Driven tyre of a 40 g toy bus that runs on paper.

- Rim: a plain ø8.2 mm seat, 7.8 mm wide, with a ø9.8 mm flange at its inner end. The tyre goes on from the open end, without glue.
- Axle height: 7.5 mm above the paper.
- Wheel arch: 9.5 mm radius, centred 0.2 mm above the axle.
- Grip: drive with 1 N mm under only 0.13 N of weight.
- Give: when a hand presses the toy down, the tyre must squash 0.6 mm at roughly 10 N, so that the chassis grounds and spares the axle.
- Look: a chunky block tread.
- No marks on paper, and safe for children to handle.
- Two per toy, 400,000 a year.

Grip and give both ask for a soft material. Driving with 1 N mm under 0.13 N needs a friction coefficient of 1 / (7.5 × 0.13), about 1, so I choose a TPE of Shore 40A. It can be injection moulded without curing.

The axle height makes the tyre ø15 mm on its rim, and about 2 mm remains to the arch. Some 3.4 mm of rubber lies between rim and paper. A 0.6 mm squash presses roughly 46 mm² at 12% strain; with a stiffness near 2 MPa that is about 11 N, to be confirmed by test.

The bore is ø7.8 mm, so the tyre stretches 5% onto the rim and holds without glue. The stretch also swells it: a tyre moulded at ø15 mm grows on the rim to a radius of √(7.5² + 4.1² − 3.9²) = 7.6 mm, so the axle stands 0.1 mm too high and the chassis grounds only after 0.7 mm, at about 13 N. I therefore mould it at ø14.8 mm, which gives √(7.4² + 4.1² − 3.9²) = 7.5 mm on the rim, the axle's height.

The tread has two staggered rows of 14 grooves, 0.6 mm deep, each open toward its own shoulder. Parting the mould where the rows meet lets both draw straight out. The gate sits on the inner sidewall, out of sight.

CAD program (FreeCAD, mm):

```python
"""Rear tyre. Its axis is z, which runs outward along the axle from the inner face at z = 0."""

import math

import FreeCAD as App
import Part
from FreeCAD import Vector

DRAFT = 1.0  # degrees on moulded walls
LEAD_IN = 0.3
REAR_D = 15  # on the rim: twice the axle's height
REAR_WIDTH = 7.8
REAR_LUGS = 14
TREAD_DEPTH, TREAD_GROOVE, TREAD_STAGGER, TYRE_SHOULDER = 0.6, 1.5, 2.4, 1.1  # the two rows of lugs meet TREAD_STAGGER from the inner face
RIM_D = 8.2
TYRE_STRETCH = 0.4
TYRE_SWELL = 0.2  # the stretch adds this to the outer diameter, so the tyre is moulded that much smaller


def turned(outline):
    """A solid of revolution about z from (r, z) corners."""
    points = [Vector(r, 0, z) for r, z in outline]
    section = Part.Face(Part.makePolygon(points + points[:1]))
    return section.revolve(Vector(0, 0, 0), Vector(0, 0, 1), 360)


def tread(diameter, width, lugs):
    """Two staggered rows of grooves that open toward the shoulders."""
    floor, half = diameter / 2 - TREAD_DEPTH, TREAD_GROOVE / 2
    slope = 0.25  # of the groove's flanks, which part toward the outside

    def groove(z):
        """The groove's outline at z; the draft moves all four walls outward."""
        grow = abs(z - TREAD_STAGGER) * math.tan(math.radians(DRAFT))
        x0, x1 = floor - grow, floor + 1 + grow
        y0, y1 = [half - 0.15 + slope * (x - floor) + grow * math.hypot(1, slope) for x in (x0, x1)]
        corners = [Vector(x0, -y0, z), Vector(x1, -y1, z), Vector(x1, y1, z), Vector(x0, y0, z)]
        return Part.makePolygon(corners + corners[:1])

    rows = [Part.makeLoft([groove(min(TREAD_STAGGER, end)), groove(max(TREAD_STAGGER, end))], True, True)
            for end in (width + 0.1, -0.1)]
    return [rows[k % 2].rotated(Vector(0, 0, 0), Vector(0, 0, 1), k * 180 / lugs) for k in range(2 * lugs)]


def make_rear_tyre():
    moulded_d = REAR_D - TYRE_SWELL
    r, bore = moulded_d / 2, (RIM_D - TYRE_STRETCH) / 2
    edge = r - REAR_WIDTH / 2 * math.tan(math.radians(DRAFT))
    tyre = turned([(bore + LEAD_IN, 0), (edge, 0), (r, TREAD_STAGGER), (edge, REAR_WIDTH), (bore + LEAD_IN, REAR_WIDTH),
                   (bore + 0.06, REAR_WIDTH - LEAD_IN), (bore, TREAD_STAGGER), (bore + 0.04, LEAD_IN)])
    shoulders = [e for e in tyre.Edges if isinstance(e.Curve, Part.Circle) and abs(e.Curve.Radius - edge) < 1e-4]
    tyre = tyre.makeFillet(TYRE_SHOULDER, shoulders)
    return tyre.cut(tread(moulded_d, REAR_WIDTH, REAR_LUGS)).removeSplitter()


result = make_rear_tyre()
Part.show(result)
```
